Design the bottom of a sweeper's lift-off litter bin. It holds 8 kg and is tipped out by hand.

Datum: the bin's vertical axis, x forward, z from the floor, mm.

- A rolled wall, inner radius 323.5, surrounds the rim from z 70 up. It has seven 4.5 holes at z 77, 24.5° apart, centred on the back.
- A foam seal on the frame wants the front face near x −76.6 at z 73.
- Litter arrives over a crest at z 86.
- Fixed trolley wheels: radius 25, centres at x −83, z 28, between y 265 and 287 on both sides. Their plates and nuts reach in to y 230, back to x −112 and, under the bin, up to z 53.
- Two castors, 40 high, at x −251, y ±32, must hang 7 above the floor. Each has two M4 screws, 32 apart across.
- Floor clearance at least 10.
- 300 a year; no large two-part mould.

With no two-part mould allowed, a tray this size is thermoformed. I use 6 mm ABS, coloured through so that scratches don't show, drawn into a hollow tool. Drawing stretches the sheet from about 1160 to 2020 cm², 1.7 times its area, which leaves 3.4 mm on average; the program draws 3 mm throughout.

The rim is at z 84, 2 mm below the crest, and the floor at z 12. The outer wall has 1.5° of draft and the front wall leans 3°, for release. The outer bottom edge has a 52 mm radius, because sheet drawn into a tight corner thins there. It also lets litter slide out.

Three kinds of dent are pressed up into the floor:
- over each trolley wheel to z 57, 4 mm above the tyre;
- one for both castors to z 47, which hangs them 7 mm off the floor;
- at the back, 150 mm wide and 15 mm deep, a finger hold for tipping.

Every edge where a dent meets the floor, a wall or another dent has an outside radius of 5 mm; if these edges were sharp, the sheet would thin badly there too. For the same reason the finger hold runs forward to x −210, past the castors' dent, which rises from its roof. If it ended beside the castors, three such edges would meet in a corner on either side.

Holes of 4.5 mm, drilled in a jig, take seven rim screws and four castor screws.

CAD program (build123d, mm):

```python
"""Bin pan."""

import functools
import math
from build123d import *

ALU_THIN = 1.52
ABS_T = 3
CLEAR = {3: 3.4, 4: 4.5, 5: 5.5, 6: 6.6, 8: 8.4}  # clearance holes
SIDES = (1, -1)  # left, right
DRUM_R = 325
WALL_IN = DRUM_R - ALU_THIN
DRAFT = 1.5  # of the outer wall
PAN_Z, PAN_TOP, PAN_EDGE_R = 12, 84, 52
PAN_R = WALL_IN - 0.08
PAN_FRONT, PAN_LEAN, PAN_CORNER = -76, 3, 8  # the front wall, x from the bin's axis
WELL_X, WELL_Y, WELL_Z = -120, 220, 57
HOLD_X, HOLD_W, HOLD_Z = -210, 150, 27  # runs past the castors' dent, which rises from its roof
DENT_EDGE_R = 5  # outside, where a dent meets the floor, a wall or another dent
RIM_SCREW_Z, RIM_ANGLES = 77, [180 + 24.5 * k for k in range(-3, 4)]
SKID_X = -251
SKID_Y = 32
SKID_Z = 47
SKID_HOLES = 32
LOW = (Align.CENTER, Align.CENTER, Align.MIN)


def tan(degrees):
    return math.tan(math.radians(degrees))


def polar(radius, degrees, z=0):
    return Vector(radius * math.cos(math.radians(degrees)), radius * math.sin(math.radians(degrees)), z)


def facing(point, normal, x_dir=None):
    """A place whose z axis is the normal."""
    return Plane(origin=point, x_dir=x_dir, z_dir=normal).location


def on_drum(radius, degrees, z):
    return facing(polar(radius, degrees, z), polar(1, degrees), (0, 0, -1))


def pan_dent(length, width, high, inset):
    """A rounded step pressed up into the pan's floor."""
    with BuildPart() as part:
        with BuildSketch():
            RectangleRounded(length + 2 * inset, width + 2 * inset, 20 + inset)
        extrude(amount=high + inset, taper=4)
        fillet(part.edges().group_by(Axis.Z)[-1], 5 + inset)
    return part.part


@functools.cache
def pan_body(inset, above=0):
    """The pan as a solid, smaller all round by inset and higher at the rim by above."""
    floor, rim = PAN_Z + inset, PAN_R - inset
    front = Plane((PAN_FRONT - inset, 0, PAN_TOP), z_dir=(1, 0, -tan(PAN_LEAN)))
    with BuildPart() as part:
        with BuildSketch(Plane.XZ) as section:
            Polygon((0, floor), (rim - (PAN_TOP - floor) * tan(DRAFT), floor), (rim + above * tan(DRAFT), PAN_TOP + above), (0, PAN_TOP + above), align=None)
            fillet(section.vertices().group_by(Axis.Y)[0].sort_by(Axis.X)[-1], PAN_EDGE_R - inset)
        revolve(axis=Axis.Z)
        split(bisect_by=front, keep=Keep.BOTTOM)
        fillet(part.faces().sort_by(Axis.X)[-1].edges().sort_by(Axis.Z)[:-1], PAN_CORNER - inset)
        with Locations(*[(WELL_X + 250, s * (WELL_Y + 100)) for s in SIDES]):  # over the trolley wheels
            add(pan_dent(500, 200, WELL_Z, inset), mode=Mode.SUBTRACT)
        with Locations((HOLD_X - 60, 0)):  # finger hold for tipping it out
            add(pan_dent(120, HOLD_W, HOLD_Z, inset), mode=Mode.SUBTRACT)
        with Locations((SKID_X, 0)):
            add(pan_dent(56, 130, SKID_Z, inset), mode=Mode.SUBTRACT)
        dents = [(WELL_X, s * WELL_Y) for s in SIDES] + [(HOLD_X, 0), (SKID_X, 0)]
        fillet([part.edges().sort_by_distance((x, y, floor))[0] for x, y in dents], DENT_EDGE_R - inset)  # from one edge it runs on all round the dent
    return part.part


SKID_SCREWS = [(SKID_X, a * SKID_Y + b * SKID_HOLES / 2) for a in SIDES for b in SIDES]

with BuildPart() as part:
    add(pan_body(0))
    add(pan_body(ABS_T, 1), mode=Mode.SUBTRACT)
    with Locations(*[(x, y, SKID_Z) for x, y in SKID_SCREWS]):
        Cylinder(CLEAR[4] / 2, 2 * ABS_T, align=LOW, mode=Mode.SUBTRACT)
    with Locations(*[on_drum(PAN_R, a, RIM_SCREW_Z) for a in RIM_ANGLES]):
        Hole(CLEAR[4] / 2, 2 * ABS_T)

result = part.part
```
